- Job: keep one side of an inflatable rubber finger from stretching, so that air makes it curl toward that side.
- It lies in a channel 8 mm wide along the underside of a silicone air bladder, with 0.3 mm of depth left for it under a thread winding.
- Measured from the hub's face, the bladder runs from -7 to 108 mm. Its far end is rounded and 6.2 mm high, and the channel goes round it and on along the top.
- Twine binds everything down from -7 to -4 mm. The winding covers -4 to 99 mm, and four hitches 99 to 103 mm.
- Load: 3 bar on a circle of 6.55 mm radius tries to push the far end off.
- It bends with the finger, up to 75°, at every grip.
- Rubber is cast over it and must hold through it to the bladder.
- Needed: 60 a year.

The push on the far end is 0.3 × π × 6.55² = 40 N, and the strip must carry it while bending freely. Glass cloth 0.3 mm thick does both, and fills the depth there is. A laser cuts it to 8 mm wide and seals the edges against fraying.

I don't want 40 N hanging on a glued end. The strip therefore goes round the bladder's nose like a sling and runs back along the top to 91 mm, where winding and hitches bind it down. That makes it about 134 mm long when flat.

Cloth would part the rubber on its two sides, so a row of fifteen 1.5 mm holes at 6 mm pitch lets silicone through as rivets. They run from the hub's face to 84 mm and stop short of the fold. Beside a hole 6.5 × 0.3 mm of cloth is left, at 40 / 1.95 = 21 MPa, which is low for glass.

CAD program (build123d, mm):

```python
"""Spine. Glass cloth, wetted with the same silicone and laid in the bladder's channel. Folded round the nose and wound over, it takes the air's thrust.

The silicone fills its row of holes, and so rivets the pads to the bladder."""

from build123d import *

FINGER_WIDTH = 20
PADS = 5
PITCH = 21
PAD_DEPTH = 12
TIP_CENTRE = PADS * PITCH
FINGER_LENGTH = TIP_CENTRE + FINGER_WIDTH / 2
ROOT_LENGTH = 3  # in the socket
COVER = 0.8  # of rubber over the winding
BLADDER_WIDTH = 18
BLADDER_HEIGHT = 6.2
CORNER_R = 2.2
NECK = 3  # of the bladder, bare behind the finger's root; the tie lies in it
COLLAR = 1  # close turns that start the winding
HITCHES = 4  # end the winding
HITCH_WIDTH = 1
SPINE_WIDTH = 8
SPINE_RETURN = 12  # its end comes round the nose and runs back under the winding
FABRIC = 0.3
KEY_D = 1.5  # holes along the spine's middle, from the hub's face on
KEY_PITCH = 6
KEYS = 15
CORD_DEPTH = 0.3  # the thread, flattened in its groove
CORD_PITCH = 3
CORD_TURNS = 34  # of each hand
MOUTH = -ROOT_LENGTH - COLLAR - NECK
CORD_END = CORD_TURNS * CORD_PITCH - ROOT_LENGTH
NOSE = CORD_END + HITCHES * HITCH_WIDTH  # where the bladder rounds off
BORE_DEPTH = COVER + BLADDER_HEIGHT / 2


def bladder_section(x, inset=0):
    """The bladder's outside at x, or what lies so far within it."""
    top, bottom = -COVER - CORNER_R, CORNER_R - COVER - BLADDER_HEIGHT
    back, keel = BLADDER_WIDTH / 2 - CORNER_R, SPINE_WIDTH / 2
    with BuildSketch(Plane.YZ.offset(x)) as section:
        Polygon((-keel, bottom), (keel, bottom), (back, top), (-back, top), align=None)
        offset(amount=CORNER_R - inset)
    return section.sketch


def bladder_bar(start, end, inset=0):
    with BuildPart() as bar:
        extrude(bladder_section(start, inset), amount=end - start, dir=(1, 0, 0))
    return bar.part


def bladder_body(start, nose, inset=0):
    """The same with a closed end: at nose, the section's flank turns round both corners and runs across."""
    flank = bladder_section(nose, inset).face().split(Plane.XZ.offset(-SPINE_WIDTH / 2), Keep.BOTTOM)
    corner = Axis((nose, SPINE_WIDTH / 2, 0), (0, 0, -1))
    with BuildPart() as body:
        revolve(flank, axis=corner, revolution_arc=90)
        mirror(about=Plane.XZ)
        extrude(flank.rotate(corner, 90), amount=SPINE_WIDTH, dir=(0, -1, 0))
        add(bladder_bar(start, nose, inset))
    return body.part


def spine_layer(outer, inner):
    """What lies between two depths along the spine's way: up the keel, round the nose and a little way back."""
    with BuildPart() as layer:
        add(bladder_body(MOUTH, NOSE, outer))
        add(bladder_body(MOUTH, NOSE, inner), mode=Mode.SUBTRACT)
        with BuildSketch(Plane.XZ):
            Polygon((MOUTH, -PAD_DEPTH), (FINGER_LENGTH, -PAD_DEPTH), (FINGER_LENGTH, 0), (NOSE - SPINE_RETURN, 0),
                    (NOSE - SPINE_RETURN, -BORE_DEPTH), (MOUTH, -BORE_DEPTH), align=None)
        extrude(amount=SPINE_WIDTH / 2, both=True, mode=Mode.INTERSECT)
    return layer.part


with BuildPart() as spine:
    add(spine_layer(CORD_DEPTH, CORD_DEPTH + FABRIC))
    with BuildSketch(), GridLocations(KEY_PITCH, 0, KEYS, 1, align=Align.MIN):
        Circle(KEY_D / 2)
    extrude(amount=-PAD_DEPTH, mode=Mode.SUBTRACT)

result = spine.part
```
